Hollow shaft on which a sewer camera turns endlessly, and by which it plugs into its carrier. Datum: the carrier socket's front face, z into the socket.

- Socket: 24 mm bore, 24 mm deep. Four 5 mm balls lock at z = 3.5, centres 13.4 mm off axis. A 3 mm key pin, 9 mm off axis, stands 7 mm up from the floor.
- Contact insert: 12 x 9 mm, flush with the inner end.
- Camera side: shaft seal for 20 mm, z = -2 to -6; bearing 17 x 7 mm from -7 to -14; a gear that must not slip, -14 to -21; bearing 15 x 7 mm from -21 to -28.
- Slip ring, 8 x 16 mm, in the front end; six wires run to the contacts.
- Free room forward to z = -51.
- Side knock: 100 N at z = -154. Gear torque: 1 N m.
- Submerged to 10 m; 150 a year.

The diameters step down from the plug forwards, 24, 20, 17 and 15 mm, so seal, bearings and gear all slide on from the front. A circlip at z = -28 holds the stack. The part is turned from 316, which stands sewage at the exposed plug.

A 12 mm bore takes the contacts and wires, and an 8 mm bore the slip ring. A flat, 7.7 mm from the axis, drives the gear.

The locking groove has 45° flanks that the balls wedge against. Its floor is 21.6 mm across. The 100 N knock is worst at the step to 17 mm, where 14.7 N m makes 32 MPa on the hollow section. The bearings stand only 14 mm apart, so each takes about 1 kN from that knock.

Behind the groove a 2 mm O-ring lies in a 20.8 mm groove and is squeezed by 20%. The key hole is 7.5 mm deep and stops 1.85 mm short of that groove, so it opens no path round the seal.

CAD program (build123d, mm):

```python
"""Camera axle."""

from build123d import *

LEAD_IN = 0.3
PLAY = 0.04
PLUG_D, BALL_R, BALL_Y, KEY_PIN_R, KEY_PIN_OUT = 24, 13.4, 3.5, 9, 7
ROLL_FRONT, ROLL_REAR, ROLL_END, ROLL_FLAT = -21, -14, -30.5, 7.7  # the gear lies between the two bearings
X, Y, Z = Vector(1, 0, 0), Vector(0, 1, 0), Vector(0, 0, 1)
BELOW = (Align.CENTER, Align.CENTER, Align.MAX)
CUT = Mode.SUBTRACT


def at(point, out=Z, x=None):
    """A place on a face: its z points out of the metal."""
    return Location(Plane(point, x_dir=x or (Y if abs(out.X) > 0.9 else X), z_dir=out))


def drilled(places, d, depth):
    with Locations(*places):
        Cylinder(d / 2, depth, align=BELOW, mode=CUT)


def block(x, y, z, mode=Mode.ADD):
    with Locations((sum(x) / 2, sum(y) / 2, sum(z) / 2)):
        Box(*(abs(b - a) for a, b in (x, y, z)), mode=mode)


def turned(*corners, plane=Plane.XZ, mode=Mode.ADD):
    """Revolves an outline of (diameter, height) corners; a third number chamfers its corner."""
    spots, points = [Vector(c[0] / 2, c[1]) for c in corners], []
    for k, (spot, corner) in enumerate(zip(spots, corners)):
        beside = (spots[k - 1], spots[(k + 1) % len(spots)])
        points += [spot + (b - spot).normalized() * corner[2] for b in beside] if len(corner) > 2 else [spot]
    outline = Wire.make_polygon([plane.from_local_coords(p) for p in points])
    revolve(Face(outline), Axis(plane.origin, plane.y_dir), mode=mode)


d, floor, clip = PLUG_D - PLAY, 2 * BALL_R - 5.2, ROLL_FRONT - 7
flank = 0.95 + (d - floor) / 2
with BuildPart() as part:
    turned((8, ROLL_END), (15, ROLL_END, LEAD_IN), (15, clip - 1.1), (14.3, clip - 1.1), (14.3, clip), (15, clip), (15, ROLL_FRONT + 0.1),  # DIN 471 groove
           (17, ROLL_FRONT + 0.1, LEAD_IN), (17, ROLL_REAR + 7), (20, ROLL_REAR + 7, LEAD_IN), (20, -1.5), (d, -1.5, LEAD_IN),
           (d, BALL_Y - flank), (floor, BALL_Y - 0.95), (floor, BALL_Y + 0.95), (d, BALL_Y + flank),
           (d, 12), (20.8, 12), (20.8, 14.65), (d, 14.65), (d, 24, 1), (12, 24), (12, -2), (8, -2))
    block((ROLL_FLAT, 9), (-9, 9), (ROLL_FRONT, ROLL_REAR), CUT)
    drilled([at((KEY_PIN_R, 0, 24))], 3.1, KEY_PIN_OUT + 0.5)

result = part.part
```
